- Six buttons on a robot's foot each let go one joint's brake. A palm, a tool or a dropped part must not press them; a bare fingertip must.
- Datum: middle of the button row, on the panel's outer face.
- Buttons at x = ±18, ±42 and ±66 mm, each under a rubber boot 16 mm across that stands 2.5 mm proud.
- M4 threads in the panel at (±83, −6).
- A power socket begins 27.5 mm below the row; the panel ends 31 mm above it.
- Hosed down, knocked by plugs.
- Wanted: 400 a year.

The simplest guard is a plate thicker than the buttons are proud. At 6 mm it leaves the boots 3.5 mm below its face, so a flat hand or a plank rests on steel. It can be cut from the same sheet as a 6 mm panel.

Each button gets a 19 mm hole. That clears the 16 mm boot by 1.5 mm all round and lets in one fingertip. Between neighbours 24 mm apart, 5 mm of steel remains, which also keeps a finger from pressing two buttons at once.

Open holes would not keep out tools or dropped parts: a screwdriver, a bolt or a corner slimmer than 19 mm need only go 3.5 mm deep to press a boot and let a joint fall. So a sprung lid covers all six. It hangs from its upper edge, so that its weight shuts it even if the spring breaks; one finger lifts it and another presses.

The lid is a piece of its own, asked of its designer: 2 mm stainless steel, 156 mm wide to fit between the screw heads, and reaching from 11 mm above the button row to 12 mm below it. Its lower edge is bent 12 mm outward as a lip to lift by, with 15.5 mm for a finger above the power socket; a flat edge 3 mm past the plate would leave 10.5 mm. The lid is spot-welded to a stainless hinge, 150 mm long and 26 mm wide, whose spring holds it flat. The hinge's pin lies 14 mm above the row, and four M4 × 6 screws hold its other leaf to the plate, 22 mm above the row. They end short of the panel.

The plate is 180 × 42 mm. Its lower edge stays 13.5 mm clear of the power socket, and its upper edge, raised 14 mm to carry the hinge, ends 3 mm below the panel's. Two M4 screws at the ends hold it. It is laser-cut from mild steel, drilled and tapped for the hinge, tumbled to dull the edges that fingers meet, and zinc plated against the wet.

The model, in CadQuery:

```python
"""Button guard. The origin is the middle of the panel's outer face, 47 below the middle of the button row; y is up and z points outward."""

import cadquery as cq


def shifted(places, by):
    return [(a + by[0], b + by[1]) for a, b in places]


CLEAR = {3: 3.4, 4: 4.5, 5: 5.5, 6: 6.6, 8: 9, 10: 11, 12: 13.5, 16: 17.5, 20: 22}

PANEL = (230, 156, 6)
BRAKE_BOARD_AT = (0, 41)
BUTTONS = [(x, 6) for x in (-66, -42, -18, 18, 42, 66)]
BUTTON_GUARD, GUARD_HOLE, BUTTON_GUARD_SCREWS = (-90, 90, 33, 75, 4), 19, [(-83, 41), (83, 41)]  # as thick as the panel, so the boots lie 3.5 below its face
HINGE_THREAD, HINGE_SCREWS = 3.3, [(x, 69) for x in (-60, -20, 20, 60)]  # tapped M4, for the spring hinge of the lid over the holes
BUTTON_GUARD_HOLES = [(GUARD_HOLE, shifted(BUTTONS, BRAKE_BOARD_AT)), (CLEAR[4], BUTTON_GUARD_SCREWS), (HINGE_THREAD, HINGE_SCREWS)]

a0, a1, b0, b1, r = BUTTON_GUARD
thick = PANEL[2]
holes = BUTTON_GUARD_HOLES

plate = (
    cq.Workplane("XY")
    .center((a0 + a1) / 2, (b0 + b1) / 2)
    .rect(a1 - a0, b1 - b0)
    .extrude(thick)
    .edges("|Z")
    .fillet(r)
)
for d, at in holes:
    plate = plate.cut(cq.Workplane("XY").pushPoints(at).circle(d / 2).extrude(thick))

result = plate
```
